At each end of a microscope stage's travel something must press a limit switch's roller, hold it down while the slide runs on for 1.5 mm to its buffer, and let it return. This part does that. It mounts with one M3 screw on a bracket's flat side; a ledge 0.8 mm high, 8 mm from the screw's centre, is there to keep it square. The bracket, with the nut on it, ends 5.5 or 6.5 mm beyond the screw. On the nut's side, the heads of the nut's screws stand out 3 mm more, and reach to 2.2 mm below the level of the flat side. An identical part, facing the other way, has its screw 12 mm behind.

The roller runs 4.6 to 7.2 mm to one side of the screw's line, on either side depending on the place. Measured from the switch's holes, which lie 13.1 mm off the bracket's face, it stands at 15.3 mm free, opens the switch at 13.3 ±0.6 and bottoms at 11.6. The switching point needs a few millimetres of adjustment along the travel. Make 800 a year.

The roller has to be pushed in gradually and never to the bottom, so the part is a flat with a ramp folded down at its end. Stainless 304 sheet, 0.91 mm thick, is laser-cut and bent once; it stands up to the roller without a coating.

The flat's surface limits the roller to 13.1 - 0.91 = 12.2 mm. That is 1.1 mm past the nominal opening point and 0.6 short of the bottom. The slide meets its buffer sooner: 1.5 mm after the switch opens, the roller is still on the ramp, at about 12.6 mm. That is 0.7 mm past the opening point, so the switch stays open.

The ramp is 8 mm long at 30 degrees and falls 4 mm, more than the 3.1 mm that the roller moves, so it always meets the slope and not the edge. The bend lies 7 mm from the screw, beyond the bracket's end. The ramp clears the heads of the nut's screws by 0.6 mm, but by less than 0.1 when the part is set fully inward; on that side, stop 0.5 mm short of the slot's end.

At 16 mm wide, the strip reaches 8 mm to each side: one edge rests on the ledge, and the same part serves either hand. The slot gives 3 mm of setting, of which 2.5 can be used on the nut's side. With 5 mm tails, two neighbours just meet when both are set fully inward.

The model, in build123d:

```python
"""Striker. Its ramp presses a switch's roller in, and its flat limits how deep. The slot sets the switching point. Built about its screw"""

import math
from build123d import *

CLEAR = {2: 2.4, 2.5: 2.9, 3: 3.4, 4: 4.5}
STRIKER_T, STRIKER_W, STRIKER_TAIL, STRIKER_HEEL, STRIKER_RAMP, RAMP_ANGLE = 0.91, 16, 5, 7, 8, 30
STRIKER_SLOT = (-2, 1)

angle = math.radians(RAMP_ANGLE)
with BuildPart() as striker:
    with BuildSketch(Plane.XZ):
        with BuildLine():
            heel = Vector(STRIKER_HEEL, STRIKER_T / 2)
            FilletPolyline((-STRIKER_TAIL, heel.Y), heel, heel + Vector(math.cos(angle), -math.sin(angle)) * STRIKER_RAMP, radius=1.5 * STRIKER_T)
        trace(line_width=STRIKER_T)
    extrude(amount=STRIKER_W / 2, both=True)
    with BuildSketch():
        SlotCenterPoint((sum(STRIKER_SLOT) / 2, 0), (STRIKER_SLOT[1], 0), CLEAR[3])
    extrude(amount=STRIKER_T, mode=Mode.SUBTRACT)

result = striker.part
```
